- Stands under a washbasin leg on a tiled floor, in full view.
- Datum: the floor. The leg ends 18 mm above it in a flat rim, 36 mm across, with an M16 × 1.5 female thread going 22 mm up.
- A bought M8 × 20 set screw sits on the axis as a floor pin. For transport it is drawn in completely; when fitted, it stands 6.35 mm down into a hole in the floor.
- Loads: 1.5 kN down; a 250 N kick sideways, passed to the pin.
- Splashes and mopping; polished brass look.
- Yearly need: 4,000.

The tile decides the width and the pin decides the core. The base is 54 mm across with a 2 mm rounded edge, so 1.5 kN rests on about 1,900 mm², or 0.8 MPa. From there it steps in to 49 and 41 mm; the top step is wider than the 36 mm rim that it carries.

An M8 thread runs through the whole piece on the axis. The 20 mm pin disappears into it for transport, and keeps 13.6 mm of thread when it stands out 6.35 mm. The M16 × 1.5 stud is 21 mm long, with a 3 mm relief so that the shoulder meets the rim. The relief is 13.6 mm across, which leaves 2.8 mm of wall round the M8 hole.

I forge a CW617N brass blank and turn it in two chuckings. Turned from 54 mm bar, about 60% would be chips.

CAD program (OpenSCAD, mm):

```openscad
// Foot.

$fn = 96;

STUD = 16;
STUD_L = 21;
RELIEF_D = 13.6;
RELIEF_L = 3;
PIN = 8;
FOOT_D = 54;
FOOT_STEP_D = 49;
FOOT_COLLAR_D = 41;
FOOT_BASE = 6;
FOOT_STEP = 11;
FOOT_H = 18;
FOOT_OUTSIDE = [
    [FOOT_COLLAR_D / 2, FOOT_H, 1],
    [FOOT_COLLAR_D / 2, FOOT_STEP, 1],
    [FOOT_STEP_D / 2, FOOT_STEP, 2.5],
    [FOOT_STEP_D / 2, FOOT_BASE, 0.5],
    [FOOT_D / 2, FOOT_BASE, 1.8],
    [FOOT_D / 2, 0, 2]
];
eps = 0.01;

function xz(c) = [c[0], c[1]];
function unit(v) = v / norm(v);

// The points of a square corner at p, rounded by r between its neighbours a and b.
function rounded(a, p, b, r) =
    let (u = unit(a - p), v = unit(b - p), steps = $fn / 4)
    [for (i = [0 : steps])
        let (t = 90 * i / steps)
        p + r * (u * (1 - sin(t)) + v * (1 - cos(t)))];

// A half section of [x, z, rounding], revolved about z.
module turned(corners) {
    n = len(corners);
    rotate_extrude()
        polygon([
            for (i = [0 : n - 1])
                let (p = xz(corners[i]), r = corners[i][2])
                each r > 0
                    ? rounded(xz(corners[(i + n - 1) % n]), p, xz(corners[(i + 1) % n]), r)
                    : [p]
        ]);
}

// The half section of a threaded stud on a shoulder at z, from its chamfered tip down to its relief.
function stud(z, length = STUD_L) = [
    [STUD / 2 - 1.2, z + length, 0],
    [STUD / 2, z + length - 1.2, 0],
    [STUD / 2, z + RELIEF_L, 0],
    [RELIEF_D / 2, z + RELIEF_L, 0],
    [RELIEF_D / 2, z, 0]
];

module foot() {
    difference() {
        turned(concat([[0, 0, 0], [0, FOOT_H + STUD_L, 0]], stud(FOOT_H), FOOT_OUTSIDE));
        translate([0, 0, -eps])
            cylinder(d = PIN, h = FOOT_H + STUD_L + 2 * eps);
    }
}

foot();
```
